Each tooth of a twelve-tooth motor stator needs an insulator on both ends, to carry the coil's end turns and its terminals. Heights are from the end of the steel stack, radii from the motor's axis, along the tooth.
- Tooth: 5.6 wide, from radius 21.2 to the yoke at 32.5. The bore round the rotor is at 20.1.
- Yoke: a slot 2.8 (radial) x 1.4 at radius 34, for location.
- Slot paper: 0.2 thick, standing 1.6 above the stack beside the tooth.
- Coil: 39 turns of 0.9 wire, piled 4.6 at the yoke and 2.5 at the bore.
- At one end only: two pins Ø1.1 x 8.5 at radius 34, 4 either side of the tooth's middle. They pass through a ring board that lies from 7.2 to 8.8.
- 311 V, about 100 °C, potted in resin after winding.
- 720,000 a year.

One piece serves both ends, so a single mould covers all 720,000; the end without pins leaves its holes empty. PBT-GF30 V0 suits the heat and voltage, and it moulds in thin walls.

The wire bends over a saddle 2.4 high with R0.6 edges. With 4.6 of coil on top that makes 7.0, just under the board at 7.2. The outer flange rises to 7.2 and carries the board. The inner flange is 5 high, since the coil there reaches only 4.9, and it starts at radius 20.25, outside the bore.

Two Ø3 posts, 4.6 high, hold the pins 3.5 deep. The pin tips then end at 9.6, 0.8 through the board for soldering. The outer flange is notched above the posts, where the wire crosses.

A peg 2.7 x 1.3, 2.5 long, drops into the yoke. The saddle is cored underneath to keep its walls at 1.2.

CAD program (FreeCAD, mm):

```python
"""Bobbin. The cap on one end of a tooth, inside the liners' overhang; z = 0 lies on the end of the stack."""

import math

import FreeCAD as App
import Part
from FreeCAD import Vector

DRAFT = 1
MOULD_FILLET = 0.4
TOOTH_W = 5.6
TIP_X = 21.2
YOKE_X = 32.5
PEG = (2.8, 1.4)
PEG_L = 2.5
PEG_PLAY = 0.1
BOBBIN_WALL = 1.2
BOBBIN_DRAFT = 0.6
SADDLE_H = 2.4
SADDLE_R = 0.6
INNER_FLANGE_D = 40.5
INNER_FLANGE_W = 9.8
INNER_FLANGE_H = 5
OUTER_FLANGE_W = 15.6
BOARD_SEAT_H = 7.2
POST_D = 3
POST_H = 4.6
PIN_X = 34
PIN_Y = 4
PIN_D = 1.1
PIN_DEPTH = 3.5


def inset(height, taper):
    return abs(height) * math.tan(math.radians(taper))


def tapered(outline, height, taper):
    """Loft from an outline to the same outline drawn in by the taper; outline(d) is the wire inset by d."""
    end = outline(inset(height, taper))
    end.translate(Vector(0, 0, height))
    return Part.makeLoft([outline(0), end], True, True)


def block(x, y, length, width, height, taper):
    def outline(d):
        a, b = length / 2 - d, width / 2 - d
        return Part.makePolygon([
            Vector(x - a, y - b, 0),
            Vector(x + a, y - b, 0),
            Vector(x + a, y + b, 0),
            Vector(x - a, y + b, 0),
            Vector(x - a, y - b, 0),
        ])
    return tapered(outline, height, taper)


def rounded(corners, r, height, taper):
    """Corners are (x, y, start angle, end angle), counterclockwise."""
    def outline(d):
        arcs = [Part.makeCircle(r - d, Vector(x, y, 0), Vector(0, 0, 1), start, end)
                for x, y, start, end in corners]
        edges = []
        for arc, following in zip(arcs, arcs[1:] + arcs[:1]):
            edges.append(arc)
            edges.append(Part.makeLine(arc.Vertexes[-1].Point, following.Vertexes[0].Point))
        return Part.Wire(edges)
    return tapered(outline, height, taper)


PEG_X = YOKE_X + PEG_PLAY + PEG[0] / 2
PIN_PLACES = [(PIN_X, -PIN_Y), (PIN_X, PIN_Y)]

inner, outer = TIP_X - 0.4, YOKE_X + 0.4
saddle = Part.makeBox(outer - inner, TOOTH_W, SADDLE_H, Vector(inner, -TOOTH_W / 2, 0))
saddle = saddle.makeFillet(SADDLE_R, [
    e for e in saddle.Edges
    if e.BoundBox.ZMin > SADDLE_H - 0.01 and e.BoundBox.YLength < 0.01
])

middle = (inner + outer) / 2
a = (YOKE_X - TIP_X - BOBBIN_WALL) / 2 - MOULD_FILLET
b = TOOTH_W / 2 - BOBBIN_WALL - MOULD_FILLET
pocket = rounded([
    (middle + a, b, 0, 90),
    (middle - a, b, 90, 180),
    (middle - a, -b, 180, 270),
    (middle + a, -b, 270, 360),
], MOULD_FILLET, SADDLE_H - BOBBIN_WALL, DRAFT)
bobbin = saddle.cut(pocket)

inner_flange = block(TIP_X / 2, 0, TIP_X, INNER_FLANGE_W, INNER_FLANGE_H, BOBBIN_DRAFT)
inner_flange = inner_flange.cut(Part.makeCone(
    INNER_FLANGE_D / 2,
    INNER_FLANGE_D / 2 + inset(INNER_FLANGE_H, BOBBIN_DRAFT),
    INNER_FLANGE_H))
bobbin = bobbin.fuse(inner_flange)

# The outer flange carries the board, and is notched where the wire crosses to the pins
outer_flange = block(YOKE_X + BOBBIN_WALL / 2, 0, BOBBIN_WALL, OUTER_FLANGE_W, BOARD_SEAT_H, BOBBIN_DRAFT)
for x, y in PIN_PLACES:
    notch = block(x, y, 2 * POST_D, POST_D + 0.4, BOARD_SEAT_H, -DRAFT)
    notch.translate(Vector(0, 0, POST_H))
    outer_flange = outer_flange.cut(notch)
bobbin = bobbin.fuse(outer_flange)

post_r = (POST_D - 0.02) / 2
for x, y in PIN_PLACES:
    bobbin = bobbin.fuse(Part.makeCone(
        post_r, post_r - inset(POST_H, BOBBIN_DRAFT), POST_H, Vector(x, y, 0)))
for x, y in PIN_PLACES:
    bobbin = bobbin.cut(Part.makeCylinder(
        (PIN_D - 0.01) / 2, PIN_DEPTH, Vector(x, y, POST_H - PIN_DEPTH)))

# A peg locates it in the yoke
peg_r = (PEG[1] - PEG_PLAY) / 2
reach = (PEG[0] - PEG_PLAY) / 2 - peg_r
peg = [(PEG_X + reach, 0, -90, 90), (PEG_X - reach, 0, 90, 270)]
bobbin = bobbin.fuse(rounded(peg, peg_r, BOBBIN_WALL, DRAFT))
bobbin = bobbin.fuse(rounded(peg, peg_r, -PEG_L, DRAFT))

result = bobbin.removeSplitter()
Part.show(result)
```
